Back housing for a 32 inch television. Datum: screen centre, X right and Y up from behind, Z back from the front.

It meets the bezel, 732x433 (Y −220 to 213), at Z 7; a tongue there stands 1.4 inside the outline, 2 high. The steel chassis, 726.6x420.6, has its edge at Z 11.5 to 12.3 and M3 threads at Z 37.8: (0,153), (±295,153), (±86,−153).

Reaching the back: wall standoffs 7.1 across at (±100,±50), to Z 64.5; mains inlet 24x19 at (−201,−76), to Z 57; HDMI (181,−55), to Z 52.4; aerial (220,−55), to Z 61.4; five phonos 14 apart about (195,−75), to Z 58.4. Side sockets: X 262, Y −5 to −51, Z 43. Foot stems, 21 wide, at X ±295, turned 6°, up to Y −78; M4 screws at Y −153 and −92 hold them, through this housing, to chassis bosses at Z 37.8. A control unit 80 wide, bottom centre, held to this housing by two 2.9 mm tapping screws at (±30,−198). Speakers at (±180,−153) fire down.

50 W, no fan, 40 °C rooms; vents under 5 mm. 300,000 a year.

Flame-retardant ABS, moulded with a 2.5 mm wall and 1 degree of draft. The back is 64 mm deep, so the standoffs end 0.5 mm proud and a wall plate clamps on steel. Their 8 mm holes leave play.

Ten barbs along top and sides hook over the chassis edge, with five screws in deep wells. Warm, the cover outgrows steel by 78 x 10⁻⁶ x 366 mm x 20 K = 0.6 mm a side, so the barbs reach 1.4 mm. A window behind each lets the mould form the catch without a slide, and a blade free it.

Round vents lie along the pull on sloped faces: 297 high up for warm air, 162 low down for air and sound. On the slope they measure at most 4.8 mm.

Recesses bring the wall down to the sockets, and pockets keep the feet from turning. Ribs only 2.2 mm high and 1.3 mm thick stiffen the flat back without sink marks.

CAD program (build123d, mm):

```python
"""Rear cover."""

from functools import cache
from math import radians, tan
from build123d import *

WIDTH, HEIGHT, CORNER, LIFT = 732, 433, 6, 84
OPEN_W, OPEN_H = 700, 394
BORDER = (WIDTH - OPEN_W) / 2
TOP = OPEN_H / 2 + BORDER
BOTTOM = TOP - HEIGHT
MIDDLE = (TOP + BOTTOM) / 2
WALL, DRAFT, PLAY = 2.5, 1, 0.3
SEAM = 7
LAP_H = 2
SKIRT_T = 1.15
SKIRT_Z = 12.5
LEDGE_Z, FLOOR_Z = 11.5, 32
PAN_T = 0.8
PAN_W = WIDTH - 5.4
BOSS_H = 5
BOSS_Y = 153
BOSS_Z = FLOOR_Z + BOSS_H + PAN_T
PILOT = 2.3
VESA = [(x, y) for x in (-100, 100) for y in (-50, 50)]  # VESA MIS-E, 200 x 100, M4
BRACKET_T = 1.5
STANDOFF_D, STANDOFF_L, STANDOFF_PROUD = 7.1, 6, 0.5
POWER_AT = (-195, 0)
MAIN_AT, MAIN_SIZE = (195, -27), (130, 126)
SPEAKER_X = 180
INLET = (-6, -76)
INLET_SIZE = (24, 19)
SIDE_X = MAIN_SIZE[0] / 2
REAR_HDMI = (-14, -28)
TUNER = (25, -28)
PHONO_PITCH = 14
PHONOS = [(k * PHONO_PITCH, -48) for k in range(-2, 3)]
SHOULDER_Z, SHOULDER_RUN, SHOULDER_SLOPE, DEPTH, EDGE_R = 47, 48, 70, 64, 4
CENTRE_W, CENTRE_TOP, CENTRE_BOTTOM, CENTRE_SLOPE = 526, 110, -197, 40
VENT_D, VENT_PITCH, VENT_ROWS, VENT_COUNT, SOUND_COUNT = 2.7, (5, 4.2), 3, 99, 27
SOCKET_Z, SIDE_Z, INLET_Z, CONTROL_Z = 51, 36.5, 57, 45
SOCKET_BAY, SOCKET_BAY_Y, SIDE_BAY, SIDE_EDGE, INLET_BAY, BAY_R, BAY_SLOPE = (92, 42), -37, (120, 80), SIDE_X + 11, (34, 28), 4, 10
SIDE_WINDOW, VENT_OUT, WELL_D, WELL_HOLE = (8, 70), 7, 9, 4
SNAP_X, SNAP_Y, SNAP_W, SNAP_BARB, SNAP_GAP = (-225, -75, 75, 225), (-170, 0, 170), 12, 1.4, 0.4  # the barbs stay hooked when the warm cover outgrows the pan
PAN_INSET, CATCH_Z = (WIDTH - PAN_W) / 2, LEDGE_Z - 0.1
RIB_GRID, RIB_AT, RIB_T, RIB_H = (80, 100, 6, 3), (0, -20), 1.3, 2.2
STANDOFF_Z = DEPTH + STANDOFF_PROUD - STANDOFF_L  # a wall plate is clamped on steel, clear of the cover
BRACKET_H = STANDOFF_Z + BRACKET_T - BOSS_Z
COVER_SCREWS = [(x, BOSS_Y) for x in (-295, 0, 295)] + [(x, -BOSS_Y) for x in (-86, 86)]
BACK_W, BACK_H = 80, 34
CONTROL_SCREWS = [(x, BOTTOM + 22) for x in (-30, 30)]
FOOT_X = 295
SPLAY = 6
FOOT_W = 21
STEM_TOP = LIFT + 142
FOOT_SCREWS = (LIFT + 67, LIFT + 128)
SEATS = [Location((s * FOOT_X, BOTTOM - LIFT, BOSS_Z), (0, -s * SPLAY, 0)) for s in (-1, 1)]  # on the pan's back, at floor height
SNAPS = [Pos(x, TOP) for x in SNAP_X] + [Location((s * WIDTH / 2, y, 0), (0, 0, -90 * s)) for y in SNAP_Y for s in (-1, 1)]  # on the body's outline, y outward


def block(w, h, r, z, base, draft=DRAFT, grow=0, at=(0, 0)):
    """A drafted block. Its flat end, w x h with corners of radius r, lies at z, and it spreads toward base; grow moves every face outward."""
    z += grow if z > base else -grow
    more = grow * tan(radians(90 - draft) / 2) + abs(z - base) * tan(radians(draft))
    with BuildPart() as part:
        with BuildSketch(Plane.XY.offset(base)), Locations(at):
            if w == h == 2 * r:
                Circle(r + more)
            elif r:
                RectangleRounded(w + 2 * more, h + 2 * more, r + more)
            else:
                Rectangle(w + 2 * more, h + 2 * more)
        extrude(amount=z - base, taper=draft)
    return part.part


def post(d, z, base, draft=DRAFT, grow=0):
    return block(d, d, d / 2, z, base, draft, grow)


def level(part, z):
    return part.edges().filter_by(lambda e: all(abs((e @ t).Z - z) < 1e-4 for t in (0, 0.3, 0.6, 1)))


def outline(inset, z, base):
    """The body's outline, inset, at z, widening toward base."""
    return block(WIDTH - 2 * inset, HEIGHT - 2 * inset, CORNER - inset, z, base, at=(0, MIDDLE))


@cache
def cover_form(t):
    """All that lies inside the rear cover's face: its outside for t = 0, its inside for t = WALL."""
    with BuildPart() as part:
        # Shoulders that fall to the top and sides, and run out at the bottom
        add(block(WIDTH - 2 * SHOULDER_RUN, 2 * (HEIGHT - SHOULDER_RUN), 0, SHOULDER_Z, 0, SHOULDER_SLOPE, -t, (0, BOTTOM)))
        fillet(part.edges().filter_by(lambda e: e.center().Z > 1), 40 - t)
        add(outline(t + (DEPTH - SEAM) * tan(radians(DRAFT)), DEPTH, SEAM), mode=Mode.INTERSECT)
        fillet(part.faces().filter_by(lambda f: abs(f.normal_at().Z) < 0.1).edges().filter_by(lambda e: min((e @ 0).Z, (e @ 1).Z) > 15), EDGE_R - t)
        centre = block(CENTRE_W, CENTRE_TOP - CENTRE_BOTTOM, 12, DEPTH, SHOULDER_Z - t, CENTRE_SLOPE, -t, (0, (CENTRE_TOP + CENTRE_BOTTOM) / 2))
        add(centre.fillet(6 - t, level(centre, DEPTH - t)))
        fillet(level(part, SHOULDER_Z - t).filter_by(lambda e: abs(e.center().X) < CENTRE_W / 2 + 20 and CENTRE_BOTTOM - 16 < e.center().Y < CENTRE_TOP + 20), 4 + t)
        # Recesses for the rear sockets, side sockets, mains plug, control unit, feet and screws
        sky = DEPTH + 1
        add([block(*SOCKET_BAY, BAY_R, SOCKET_Z, sky, BAY_SLOPE, t, (MAIN_AT[0], MAIN_AT[1] + SOCKET_BAY_Y)),
             block(*SIDE_BAY, BAY_R, SIDE_Z, sky, BAY_SLOPE, t, (MAIN_AT[0] + SIDE_EDGE + SIDE_BAY[0] / 2, MAIN_AT[1])),
             block(*INLET_BAY, BAY_R, INLET_Z, sky, BAY_SLOPE, t, Vector(POWER_AT) + INLET),
             block(BACK_W + 1, 2 * BACK_H + 1, BAY_R, CONTROL_Z, sky, BAY_SLOPE / 2, t, (0, BOTTOM))], mode=Mode.SUBTRACT)
        with Locations(*[seat * Pos(0, 0, WALL) for seat in SEATS]):
            add(block(FOOT_W + 2 * PLAY, 2 * (STEM_TOP + 1), 3, 0, 30, SPLAY + 4, t), mode=Mode.SUBTRACT)
        with Locations(*COVER_SCREWS):
            add(post(WELL_D, BOSS_Z + WALL, sky, 2, t), mode=Mode.SUBTRACT)
    return part.part


def rebate():
    """The rim is thinned to a skirt, which laps the bezel and stands 1.4 clear of the pan's edge; behind that it tapers to the full wall."""
    with BuildPart() as part:
        for z, inset in ((SEAM, SKIRT_T), (SKIRT_Z, SKIRT_T + 0.1), (SKIRT_Z + 6, WALL + 0.4)):
            with BuildSketch(Plane.XY.offset(z)), Locations((0, MIDDLE)):
                RectangleRounded(WIDTH - 2 * inset, HEIGHT - 2 * inset, CORNER - inset)
        loft(ruled=True)
    return part.part


def snap_window():
    """The opening in the back over each snap: the mould forms the catch through it, and a blade frees it."""
    with BuildPart() as part:
        for z, inset, size in ((CATCH_Z, 0, (SNAP_W + 1, 2)), (SHOULDER_Z, -0.4, (SNAP_W + 5, 4.4))):
            with BuildSketch(Plane.XY.offset(z)), Locations((0, SNAP_GAP - PAN_INSET - inset)):
                Rectangle(*size, align=(Align.CENTER, Align.MAX))
        loft()
    return part.part


def snap():
    """A barb inside the cover's side wall; the wall bows out to let it over the pan's edge."""
    nose, tip = SEAM + LAP_H + PLAY, -PAN_INSET - SNAP_BARB
    with BuildPart() as part:
        with BuildSketch(Plane.YZ):
            Polygon((-1, nose), (-1, SKIRT_Z + 7), (tip, SKIRT_Z + 7), (tip, CATCH_Z - 0.4), (0.2 - PAN_INSET, nose), align=None)
        extrude(amount=SNAP_W, both=True)
        add(block(SNAP_W, SNAP_W, 0, nose - 1, SKIRT_Z + 8), mode=Mode.INTERSECT)
    return part.part


with BuildPart() as part:
    add(cover_form(0))
    # Ribs across the flat back, and snaps along the top and sides
    pitch_x, pitch_y, columns, rows = RIB_GRID
    with BuildPart(mode=Mode.PRIVATE) as ribs, Locations(RIB_AT):
        with GridLocations(pitch_x, 0, columns, 1):
            add(block(RIB_T, (rows - 0.7) * pitch_y, 0, DEPTH - WALL - RIB_H, DEPTH))
        with GridLocations(0, pitch_y, 1, rows):
            add(block(columns * pitch_x, RIB_T, 0, DEPTH - WALL - RIB_H, DEPTH))
    add([cover_form(WALL) - ribs.part, rebate()], mode=Mode.SUBTRACT)
    with Locations(*SNAPS):
        add(snap())
        add(snap_window(), mode=Mode.SUBTRACT)
    with Locations(*CONTROL_SCREWS):
        add(post(6, CONTROL_Z - 8, CONTROL_Z - WALL))
        add(post(PILOT, CONTROL_Z - 8, CONTROL_Z, 0.5), mode=Mode.SUBTRACT)
    with Locations(*VESA):
        add(post(STANDOFF_D + 4, BOSS_Z + BRACKET_H, DEPTH - WALL))
    # Air leaves by the upper slope; air and sound pass the lower one. No hole measures 5 in any direction, and nothing can drop straight through
    vent = post(VENT_D, SHOULDER_Z - 4, DEPTH, 0.6)
    with Locations((0, CENTRE_TOP + VENT_OUT)), GridLocations(*VENT_PITCH, VENT_COUNT, VENT_ROWS):
        add(vent, mode=Mode.SUBTRACT)
    with Locations((-SPEAKER_X, CENTRE_BOTTOM - VENT_OUT), (SPEAKER_X, CENTRE_BOTTOM - VENT_OUT)), GridLocations(*VENT_PITCH, SOUND_COUNT, VENT_ROWS):
        add(vent, mode=Mode.SUBTRACT)
    # Openings for screws, sockets, the mains inlet and the control lead
    with Locations(*COVER_SCREWS):
        Hole(WELL_HOLE / 2)
    with Locations(*VESA):
        Hole(STANDOFF_D / 2 + 0.45)
    with Locations(*[(seat * Pos(0, y, WALL / 2)).position for seat in SEATS for y in FOOT_SCREWS]):
        Hole(2.7)
    with Locations(MAIN_AT):
        with Locations(*PHONOS):
            Hole(5.5)
        with Locations(TUNER):
            Hole(6.5)
        add([block(16.5, 7, 1, SOCKET_Z - 4, SOCKET_Z + 1, at=REAR_HDMI), block(*SIDE_WINDOW, 0, SIDE_Z - 4, DEPTH, at=(SIDE_EDGE - SIDE_WINDOW[0] / 2, 0))], mode=Mode.SUBTRACT)
    add([block(INLET_SIZE[0] + 1, INLET_SIZE[1] + 1, 2, INLET_Z - 4, INLET_Z + 1, at=Vector(POWER_AT) + INLET), block(24, 36, 2, CONTROL_Z - 14, CONTROL_Z + 1, at=(0, BOTTOM))], mode=Mode.SUBTRACT)

result = part.part
```
